- The white outer cover of a 100 mm robot wheel: it hides the wheel's web and axle screw and is the first thing seen from the side.
- Datum: the wheel's axis and the plane of its outer face.
- The wheel's flange ends at radius 48.4 in that plane and is open inside radius 41.5.
- Three seats at radius 35, at 30, 150 and 270 degrees, lie 4 mm inside the plane. Each is a pocket 4.7 mm wide and 1.5 mm deep over a 2 mm floor with a 2.5 mm hole.
- Screws of 2.2 x 6.5 come through these floors from the inner side.
- Room: 7.5 mm outward, since the robot is to be 200 mm wide and this plane lies 92.5 mm from its middle; the floor runs at radius 50.
- It meets skirting boards, and paws at up to 30 N. No fixings may show.
- 40,000 a year.

A show face without visible fixings means blind bosses behind it. I mould the disc in white ABS, with the polished cavity forming the outside and the bosses on the core.

The face is a shallow dome, 2.5 mm thick and 7.5 mm proud of the wheel at its middle, which takes all the room there is. The dome is stiffer than a flat disc and hides slight warping. A 2 mm rounding leads into a short skirt that stands on the wheel's flange at the same 48.4 mm radius, so the edge is flush and clears the floor by 1.6 mm.

Three 4.4 mm bosses reach 4 mm into the wheel and drop into the pockets, which centre the disc. Their cored holes leave a wall of 1.3 to 1.5 mm, about 60 per cent of the skin, to keep sink marks off the face. Each screw has 4.5 mm in the boss and ends over 2 mm short of the hole's bottom.

CAD program (CadQuery, mm):

```python
"""Wheel disc. z runs outward along the wheel's axis from the wheel's inner face; the plane of its outer face is z = 20."""

import math
import cadquery as cq

FINE_PILOT = 1.75
FINE_BOSS = 4.4
FLANGE_R = 48.4
FLANGE_T = 2.5
TYRE_W = 15
RIM_W = TYRE_W + 2 * FLANGE_T
DISC_EDGE, DISC_CROWN = 3.2, 7.5
DISC_WALL, DISC_SEAT, DISC_PITCH_R = 2.5, 16, 35  # its screws come from the wheel's inner side


def tan(degrees):
    return math.tan(math.radians(degrees))


def polar(r, degrees):
    return r * math.cos(math.radians(degrees)), r * math.sin(math.radians(degrees))


def post(x, y, tip, root, d, draft=0.8):
    """A round boss or core pin, d across at its tip, that widens toward its root."""
    length = abs(root - tip)
    way = cq.Vector(0, 0, 1 if root > tip else -1)
    return cq.Solid.makeCone(d / 2, d / 2 + length * tan(draft), length, cq.Vector(x, y, tip), way)


def pilot(x, y, mouth, floor, d):
    """A cored hole for a thread-forming screw: d across at its mouth, drafted, and no deeper than its pin bears."""
    depth = min(floor - mouth, 6.5 * d)
    return post(x, y, mouth + depth, mouth - 0.2, d - 2 * depth * tan(0.8))


DISC_SCREWS = [polar(DISC_PITCH_R, angle) for angle in (30, 150, 270)]


def make_wheel_disc():
    top, edge, wall = RIM_W + DISC_CROWN, RIM_W + DISC_EDGE, DISC_WALL
    ball = (FLANGE_R**2 + (top - edge) ** 2) / (2 * (top - edge))
    under = lambda r: top - ball + math.sqrt((ball - wall) ** 2 - r * r)
    skirt = FLANGE_R - wall
    outline = (
        cq.Workplane("XZ")
        .moveTo(0, top)
        .radiusArc((FLANGE_R - 0.05, edge), ball)
        .lineTo(FLANGE_R, RIM_W)
        .lineTo(skirt, RIM_W)
        .lineTo(skirt - 0.05, under(skirt))
        .radiusArc((0, top - wall), wall - ball)
        .close()
    )
    profile = cq.Face.makeFromWires(outline.val())
    corner = min(profile.Vertices(), key=lambda v: math.hypot(v.X - FLANGE_R, v.Z - edge))
    profile = profile.fillet2D(2, [corner])
    disc = cq.Workplane("XZ").add(profile.outerWire()).toPending().revolve(360, (0, 0, 0), (0, 1, 0))
    for x, y in DISC_SCREWS:
        disc = disc.union(cq.Workplane(obj=post(x, y, DISC_SEAT, under(DISC_PITCH_R) + 1, FINE_BOSS)))
    for x, y in DISC_SCREWS:
        disc = disc.cut(cq.Workplane(obj=pilot(x, y, DISC_SEAT, under(DISC_PITCH_R), FINE_PILOT)))
    return disc


result = make_wheel_disc()
```
